Background: a robot's foot has a hatch at the back, where the cabinet's cable plugs in and the encoder battery is reached. One plate closes the hatch and carries both. Positions are from the hatch's centre.

Requirements:
- Hatch 150 × 84 mm in a flat face 194 wide at its foot and 137 high, whose lower edge is 68 below the centre; four M5 threads, 166 × 92 apart.
- Connector housing, centred 19 above: flange 140 × 45, body through a 112 × 35 opening, four M4 screws 130 × 35 apart. Its levers are worked by hand.
- Battery insert, centred 24.5 below: 145 × 32, drawn out backward while the connector stays in. Its lid, 172 × 40 with 14 mm corners, is held by two M3 screws, 160 apart.
- An M4 earth screw from inside.
- Screws must hold without loose nuts.
- Dust and spatter; 800 a year.

With no nuts allowed, the plate itself must hold the M3 and M4 threads. That sets its thickness: 4.76 mm gives an M4 almost seven turns. It also keeps the plate flat when the connector is levered in.

Mild steel S235 is laser-cut with both windows, the small threads are drilled and tapped, and black powder coating protects it. The coating would insulate the earth lug and clog the threads, so all seven threads are plugged for it, and a spot of 12 mm round the earth thread is masked on the inner face and stays bare. There is no bend.

The outline is 180 × 112, which laps the hatch by 15 mm at the sides and 14 above and below. The connector's window is 112 × 35. The battery's is 147 × 34, so the insert has 1 mm all round. A 9 mm strip stays between the two windows, and both flanges rest on it. The earth screw has its own tapped hole beside the connector's window, behind its flange.

The model, in CadQuery:

```python
"""Connector plate."""

import cadquery as cq

PANEL_W, PANEL_H, PANEL_T, CONNECTOR_V = 180, 112, 4.76, 19
LID_V = -24.5
LID_WINDOW_W = 147
LID_WINDOW_H = 34


def oblong(w, h, r, at=(0, 0)):
    return cq.Workplane("XY").center(*at).rect(w, h).extrude(PANEL_T).edges("|Z").fillet(r)


def drilled(d, at):
    return cq.Workplane("XY").pushPoints(at).circle(d / 2).extrude(PANEL_T)


def corners(w, h, at=(0, 0)):
    return [(at[0] + i * w / 2, at[1] + j * h / 2) for i, j in ((1, 1), (-1, 1), (-1, -1), (1, -1))]


PANEL_BOLTS = corners(166, 92)
CONNECTOR_BOLTS = corners(130, 35, (0, CONNECTOR_V))  # size 24B bulkhead housing
LID_BOLTS = [(80, LID_V), (-80, LID_V)]
EARTH_BOLT = [(66, 26)]

result = (
    oblong(PANEL_W, PANEL_H, 10)
    .cut(oblong(112, 35, 2, (0, CONNECTOR_V)))  # size 24B cut-out
    .cut(oblong(LID_WINDOW_W, LID_WINDOW_H, 2, (0, LID_V)))
    .cut(drilled(5.5, PANEL_BOLTS))
    .cut(drilled(4, CONNECTOR_BOLTS))
    .cut(drilled(3, LID_BOLTS))
    .cut(drilled(4, EARTH_BOLT))
)
```
